This is the visible top of an indoor toy quadcopter, and the bumper that keeps its propellers off walls. Dimensions are in mm from the craft's centre at floor level, nose along +X.

- Four propellers turn at X ±80.6, Y ±80.6. They sweep a radius of 67.6, with tips between Z 53.5 and 56. Air must pass freely above and below.
- The frame offers four posts with faces at Z 55, at (29.5, 0), (0, 33), (−33, 0) and (0, −33). Each face is the floor of a cup 3.8 across and 0.8 deep. A 1.7 screw enters from below and reaches 4.8 past the face.
- Plugs and leads rise to Z 53 within 25 of the centre. A 1 mm aerial at (5.3, 18) rises to Z 66.9.
- The whole must fit a box 370 × 370 × 80.
- A hand presses the top with 30 N; falls are from 1.5 m.
- The nose must be recognisable in flight. Colour: glossy red.
- Yearly need: 50,000.

A bumper this wide must be light, so I mould it in ABS with a 0.9 mm wall and lacquer it red. Every face leans along one pull, with 3° on the side walls, so the mould needs no slides.

Each ring is 74 mm in inner radius, which leaves 6.4 mm round the blades. Its inner wall spans Z 52.5 to 57.5 and covers the tips. From a narrow crest the back slopes outward to about Z 53, and a steep skirt drops from there to Z 47 at radius 84 mm. This open channel is stiffer than a flat band of the same wall.

Neighbouring rings merge into webs. Two crosses of 0.9 mm ribs under each web resist twisting, because the rings are held from the centre alone.

The dome rises to 71 mm and clears the aerial. Four bosses hang from it to the posts, and their screw holes run right up to the dome, which spares it four solid plugs. Sinks will still show in the gloss: at the root the boss walls are 1.3 mm thick and the web ribs 1.0 mm, and a 0.9 mm shell hides no more than about 0.6 mm. Before the mould is cut, the ribs must come down to 0.6 mm at the root. The bosses need their wall for the screws, so faint marks over them stay. Three round lobes mark the nose. The mock lamps on the front rings and the grooved pads on the rear ones are styling.

CAD program (FreeCAD, mm):

```python
"""Shell."""

import math
import FreeCAD as App
import Part
from FreeCAD import Vector

ARM = 114  # centre to rotor axis
NOSE = 45
SIDE = ARM * math.cos(math.radians(NOSE))  # ring centres ahead of and beside the centre
WALL = 1
DRAFT = 0.6
LEAD_IN = 0.3
PLAY = 0.1
PILOT_D = 1.35
BOSS_D = 3.6
SHELL_WALL, SHELL_DRAFT = 0.9, 3
CREST, LIP, SKIRT = 57.5, 52.5, 47  # a ring's crest, and its inner and outer lower edges
RING_IN, RING_OUT, CREST_R, SLOPE = 74, 84, 2, 32  # a ring's back falls outward by SLOPE
NOTCH_R, VALLEY_R, SHOULDER_R = 14, 5, 1.2  # blends: between two rings in plan, along a web, and from back to skirt
TRIM_R = 75.2  # dome, lamp blocks and pads end this far from a rotor axis
DOME_TOP, DOME_R, DOME_D, DOME_EDGE_R = 71, 70, 87, 15  # a crown that rolls off at its edge
FAIRING_FROM, FAIRING_TO, FAIRING_Z, FAIRING_ROOT, FAIRING_TIP = 32, 64, 48.5, 9.6, 4.6  # cones from the dome into the webs
NOSE_LOBES = [(129.5, 0, 56.5, 21.5), (134.5, 14, 54, 8.8), (134.5, -14, 54, 8.8)]  # x, y, top, ball radius
FLAT_AT, BLOCK_LONG, BLOCK_TOP, BARREL_R, BARREL_OUT = 79.5, 27, 59.5, 11, 6.5  # mock lamp on each front ring
PAD_ANGLE, PAD_OUT, PAD_TOP, PAD_EDGE_R = 49, 85.3, 59, 1.2  # pad on each rear ring
GROOVES, GROOVE_STEP, GROOVE_IN, GROOVE_OUT, GROOVE_DEEP, GROOVE_FLANK = 5, 9.3, 3, 7.5, 0.8, 15
PIP_AT, PIP_D, PIP_HIGH = 122.9, 2.8, 1.6  # the pip in the tail notch
WEB_RIB_Z, WEB_RIB_REACH, WEB_RIB_RAMP = 50, 34, 12  # two crosses of ribs under each web, either side of its waist, stop it twisting
SHELL_POST_AT, NOSE_POST_AT, SHELL_SEAT = 33, 29.5, 55  # the nose post stands further in, and so keys the shell
SHELL_POSTS = [(NOSE_POST_AT, 0), (0, SHELL_POST_AT), (-SHELL_POST_AT, 0), (0, -SHELL_POST_AT)]
AXIS = Vector(0, 0, 1)


def tan(angle):
    return math.tan(math.radians(angle))


def polar(radius, angle):
    return radius * math.cos(math.radians(angle)), radius * math.sin(math.radians(angle))


def swing(centre, radius, angle):
    """The point at an angle about a centre, in the XZ plane."""
    x, z = polar(radius, angle)
    return centre + Vector(x, 0, z)


def around(shape, start=0):
    """Four copies of the shape, evenly about the centre."""
    return [shape.rotated(Vector(), AXIS, start + 90 * i) for i in range(4)]


def keep(shape, at, way):
    """What lies ahead of the plane through a point."""
    block = Part.makeBox(800, 800, 400, Vector(-400, -400, 0))
    block.Placement = App.Placement(Vector(*at), App.Rotation(AXIS, Vector(*way))) * block.Placement
    return shape.common(block)


def peg(d, z0, z1, at=(0, 0), angle=DRAFT):
    """A round boss or hole, d across at z0, that narrows toward z1 by the draft angle."""
    high = abs(z1 - z0)
    return Part.makeCone(d / 2, d / 2 - high * tan(angle), high, Vector(*at, z0), Vector(0, 0, math.copysign(1, z1 - z0)))


def slant(centre, angle, ends):
    """The two ends of a sloping line beside an upright axis, each given as (radius, z)."""
    points = []
    for radius, z in ends:
        x, y = polar(radius, angle)
        points.append(Vector(centre[0] + x, centre[1] + y, z))
    return points


def round_side(line, centre, turn):
    """The drafted face that a sloping line sweeps about an upright axis."""
    return Part.makeLine(*line).revolve(Vector(centre[0], centre[1], 0), AXIS, turn)


def flat_side(a, b):
    """The drafted face between two sloping lines."""
    return Part.Face(Part.makePolygon([a[0], b[0], b[1], a[1], a[0]]))


def capped(sides, z0, z1):
    """The solid within a loop of side faces, closed level at z0 and z1."""
    caps = []
    for z in (z0, z1):
        edges = [e for f in sides for e in f.Edges if all(abs(v.Z - z) < 1e-6 for v in e.Vertexes)]
        caps.append(Part.Face(Part.Wire(edges)))
    return Part.Solid(Part.Shell(sides + caps))


def frustum(corners):
    """A flat-sided solid, given by its sloping corner lines."""
    sides = [flat_side(corners[i - 1], corners[i]) for i in range(len(corners))]
    return capped(sides, corners[0][0].z, corners[0][1].z)


def slab(points, wide):
    """A side profile (x, z), drawn out across Y."""
    outline = [Vector(x, -wide / 2, z) for x, z in points]
    return Part.Face(Part.makePolygon(outline + outline[:1])).extrude(Vector(0, wide, 0))


def ring_back(inset):
    """One guard ring about the origin: inner wall, crest and sloping back. Inset, it also holds the room under the lip."""
    low, lean = SKIRT - 8, tan(SHELL_DRAFT)
    centre = Vector(RING_IN + CREST_R + (CREST - CREST_R - LIP) * lean, 0, CREST - CREST_R)
    wall, top, back = (swing(centre, CREST_R - inset, a) for a in (180 - SHELL_DRAFT, 90, 90 - SLOPE))
    toe = Vector(back.x + (back.z - low) / tan(SLOPE), 0, low)
    if inset:
        foot = [Vector(wall.x - (wall.z - LIP) * lean, 0, LIP), Vector(0, 0, LIP), Vector(0, 0, low)]
    else:
        foot = [Vector(wall.x - (wall.z - low) * lean, 0, low)]
    edges = Part.makePolygon([wall, *foot, toe, back]).Edges + [Part.Arc(back, top, wall).toShape()]
    return Part.Face(Part.Wire(edges)).revolve(Vector(), AXIS, 360)


def shell_outline(inset, z0, z1):
    """The four rings seen from above, with rounded notches between them and a flat on each front ring, raised with draft."""
    lean = tan(SHELL_DRAFT)
    insets = [(inset + (z - SKIRT) * lean, z) for z in (z0, z1)]
    ring = [(RING_OUT - i, z) for i, z in insets]
    notch = [(NOTCH_R + i, z) for i, z in insets]
    notch_at = SIDE + math.sqrt((RING_OUT + NOTCH_R) ** 2 - SIDE ** 2)
    tilt = math.degrees(math.acos(SIDE / (RING_OUT + NOTCH_R)))
    ring_turn, notch_turn = 270 - 2 * tilt, 180 - 2 * tilt
    sides = []
    for i in range(4):
        angle = NOSE + 90 * i
        centre = polar(ARM, angle)
        sides.append(round_side(slant(centre, angle - ring_turn / 2, ring), centre, ring_turn))
        centre = polar(notch_at, angle + 45)
        sides.append(round_side(slant(centre, angle + 225 - notch_turn / 2, notch), centre, notch_turn))
    flats = []
    for hand in (1, -1):
        low, high = ((SIDE + FLAT_AT - inset - (z - SKIRT) * lean, z) for z in (z0 - 1, z1 + 1))
        far = SIDE + RING_OUT + 10
        points = [Vector(SIDE - RING_OUT / 2, hand * y, z) for y, z in (low, (far, z0 - 1), (far, z1 + 1), high, low)]
        flats.append(Part.Face(Part.makePolygon(points)).extrude(Vector(RING_OUT, 0, 0)))
    return capped(sides, z0, z1).cut(flats)


def dome(inset):
    """The whole dome, before the ring openings scallop it."""
    crown = Vector(0, 0, DOME_TOP - DOME_R)
    knee = math.degrees(math.acos((DOME_D / 2 - DOME_EDGE_R) / (DOME_R - DOME_EDGE_R)))
    edge = swing(crown, DOME_R - DOME_EDGE_R, knee)
    top = [swing(crown, DOME_R - inset, a) for a in (90, 45 + knee / 2, knee)]
    roll = [swing(edge, DOME_EDGE_R - inset, a) for a in (knee / 2, SHELL_DRAFT)]
    edges = [Part.Arc(*top).toShape(), Part.Arc(top[-1], *roll).toShape()]
    edges += Part.makePolygon([roll[-1], Vector(DOME_D / 2 - inset + 0.2, 0, SKIRT - 2), Vector(0, 0, SKIRT - 2), top[0]]).Edges
    return Part.Face(Part.Wire(edges)).revolve(Vector(), AXIS, 360).rotated(Vector(), AXIS, NOSE)


def dome_and_blocks(inset):
    """The dome and the two lamp blocks, scalloped by the ring openings."""
    low, face = SKIRT - 2, SIDE + FLAT_AT + 0.4 - inset
    top, long = BLOCK_TOP - inset, BLOCK_LONG / 2 - inset
    shrink = (top - low) * tan(SHELL_DRAFT)
    parts = [dome(inset)]
    for hand in (1, -1):
        y = hand * (face - 4)
        parts.append(frustum([
            (Vector(SIDE + i * long, y + j * 4, low), Vector(SIDE + i * (long - shrink), y + j * (4 - shrink), top))
            for i, j in ((-1, -1), (1, -1), (1, 1), (-1, 1))
        ]))
    opening_d = 2 * (TRIM_R + inset + (DOME_TOP - CREST) * tan(SHELL_DRAFT))
    openings = [peg(opening_d, DOME_TOP, low - 1, (x, y), SHELL_DRAFT) for x in (-SIDE, SIDE) for y in (-SIDE, SIDE)]
    return Part.makeCompound(parts).cut(openings)


def nose_lobes(inset):
    """The three round lobes in the front notch."""
    lobes = []
    for x, y, top, radius in NOSE_LOBES:
        lobe = Part.makeSphere(radius - inset)
        lobe.Placement = App.Placement(Vector(x, y, top - radius), App.Rotation(Vector(0, 1, 0), 90))
        lobes.append(lobe)
    return keep(lobes[0].multiFuse(lobes[1:]), (0, 0, SKIRT - 1.5), (0, 0, 1))


def lamp_barrel(inset):
    """The barrel on a front ring's flat, along +Y from the ring's axis."""
    barrel = Part.makeCylinder(BARREL_R - inset, 2 * BARREL_OUT)
    barrel.Placement = App.Placement(Vector(0, TRIM_R + CREST_R, SKIRT - 0.5), App.Rotation(Vector(1, 0, 0), -90))
    barrel = keep(barrel, (0, FLAT_AT + BARREL_OUT - inset, SKIRT), (0, -1, -tan(SHELL_DRAFT)))
    if not inset:
        end = max(barrel.Faces, key=lambda f: f.CenterOfMass.y)
        barrel = barrel.makeFillet(SHELL_WALL, end.Edges)
    return barrel


def tail_pad(inset):
    """The grooved pad on a rear ring, centred on +X from the ring's axis."""
    low, top, lean = SKIRT - 2.5, PAD_TOP - inset, tan(SHELL_DRAFT)
    inner, outer, half = TRIM_R + inset, PAD_OUT - inset, PAD_ANGLE / 2 - math.degrees(inset / RING_OUT)
    narrow, wide = GROOVE_IN / 2 + inset, GROOVE_OUT / 2 + inset

    long = PAD_OUT + 1 - RING_IN
    spread = (GROOVE_DEEP + 0.2) * tan(GROOVE_FLANK) * math.hypot(long, wide - narrow) / long
    groove = frustum([
        (Vector(x, hand * y, top - GROOVE_DEEP), Vector(x, hand * (y + spread), top + 0.2))
        for x, y, hand in ((RING_IN, narrow, -1), (PAD_OUT + 1, wide, -1), (PAD_OUT + 1, wide, 1), (RING_IN, narrow, 1))
    ])
    grooves = [groove.rotated(Vector(), AXIS, GROOVE_STEP * (i - (GROOVES - 1) / 2)) for i in range(GROOVES)]

    profile = [
        Vector(0, inner - (CREST - low) * lean, low),
        Vector(0, outer, low),
        Vector(0, outer - (top - low) * lean, top),
        Vector(0, inner + (top - CREST) * lean, top),
    ]
    pad = Part.Face(Part.makePolygon(profile + profile[:1])).revolve(Vector(), AXIS, 360)
    rims = [e for e in pad.Edges if len(e.Vertexes) == 1 and abs(e.CenterOfMass.z - top) < 0.01]
    pad = pad.makeFillet(PAD_EDGE_R - inset, rims)
    for hand in (1, -1):
        pad = keep(pad, (0, 0, SKIRT), (*polar(1, hand * (half - 90)), -lean))
    return pad.cut(grooves)


def shell_body(inset=0):
    """The shell's outside as a solid or, inset by its wall, the room under it."""
    rings = around(ring_back(inset).translated(Vector(ARM, 0, 0)), NOSE)
    body = rings[0].multiFuse(rings[1:]).removeSplitter()
    valleys = [e for e in body.Edges if min(abs(e.CenterOfMass.x), abs(e.CenterOfMass.y)) < 0.01 and e.BoundBox.ZMax > LIP]
    body = body.makeFillet(VALLEY_R + inset, valleys)
    body = body.common(shell_outline(inset, SKIRT - 3, DOME_TOP))
    if not inset:
        underside = min(body.Faces, key=lambda f: f.CenterOfMass.z).OuterWire.Edges
        skirt = [f for f in body.Faces if f.CenterOfMass.z > SKIRT - 2 and any(e.isSame(u) for e in f.Edges for u in underside)]
        body = body.makeFillet(SHOULDER_R, [e for f in skirt for e in f.Edges if min(v.Z for v in e.Vertexes) > SKIRT])
    body = body.multiFuse(dome_and_blocks(inset).Solids)
    fairing = Part.makeCone(FAIRING_ROOT - inset, FAIRING_TIP - inset, FAIRING_TO - FAIRING_FROM)
    fairing.Placement = App.Placement(Vector(FAIRING_FROM, 0, FAIRING_Z), App.Rotation(Vector(0, 1, 0), 90))
    body = body.multiFuse(around(fairing))
    body = body.multiFuse(nose_lobes(inset).Solids)
    barrel, pad = lamp_barrel(inset), tail_pad(inset)
    for hand in (1, -1):
        body = body.multiFuse(barrel.rotated(Vector(), AXIS, 90 - 90 * hand).translated(Vector(SIDE, hand * SIDE, 0)).Solids)
        body = body.multiFuse(pad.rotated(Vector(), AXIS, 90 * hand).translated(Vector(-SIDE, hand * SIDE, 0)).Solids)
    if not inset:
        body = body.fuse(peg(PIP_D, SKIRT - 1, SKIRT + PIP_HIGH, (-PIP_AT, 0), SHELL_DRAFT))
    return keep(body, (0, 0, SKIRT - bool(inset)), (0, 0, 1))


def web_ribs():
    """Under each web, two zigzags from lip to lip that cross each other."""
    half = lambda x: SIDE - math.sqrt((RING_IN + SHELL_WALL - PLAY) ** 2 - (x - SIDE) ** 2)
    tip = (SIDE, half(SIDE))
    left, right = ((x, -half(x)) for x in (SIDE - WEB_RIB_REACH, SIDE + WEB_RIB_REACH))
    fall = math.degrees(math.atan2(tip[1] - left[1], WEB_RIB_REACH))
    z0, z1 = WEB_RIB_Z - 1, CREST + 1
    ends = [(SHELL_WALL / 2 + (z - WEB_RIB_Z) * tan(DRAFT), z) for z in (z0, z1)]
    crook = slant(tip, 270, [(r / math.cos(math.radians(fall)), z) for r, z in ends])
    zigzag = capped([
        round_side(slant(tip, 90 - fall, ends), tip, 2 * fall),
        flat_side(slant(tip, 90 + fall, ends), slant(left, 90 + fall, ends)),
        round_side(slant(left, 90 + fall, ends), left, 180),
        flat_side(slant(left, 270 + fall, ends), crook),
        flat_side(crook, slant(right, 270 - fall, ends)),
        round_side(slant(right, 270 - fall, ends), right, 180),
        flat_side(slant(right, 90 - fall, ends), slant(tip, 90 - fall, ends)),
    ], z0, z1)
    edge = [(WEB_RIB_REACH - WEB_RIB_RAMP, WEB_RIB_Z), (WEB_RIB_REACH + WALL, LIP + LEAD_IN), (WEB_RIB_REACH + WALL, CREST)]  # it runs out at the lips
    side = [(SIDE + x, z) for x, z in edge] + [(SIDE - x, z) for x, z in edge[::-1]]
    ribs = zigzag.fuse(zigzag.rotated(Vector(SIDE, 0, 0), AXIS, 180)).removeSplitter()
    return around(ribs.common(slab(side, RING_IN)))


def shell_room():
    """The room under the shell, less its ribs and the four screw bosses that hang from the dome."""
    # cored right up to the dome, which then sinks less
    boss = peg(BOSS_D, SHELL_SEAT, DOME_TOP, angle=-DRAFT).cut(peg(PILOT_D, SHELL_SEAT, DOME_TOP))
    room = shell_body(SHELL_WALL).cut(web_ribs())
    return room.cut([boss.translated(Vector(x, y, 0)) for x, y in SHELL_POSTS])


result = shell_body().cut(shell_room()).removeSplitter()
Part.show(result)
```
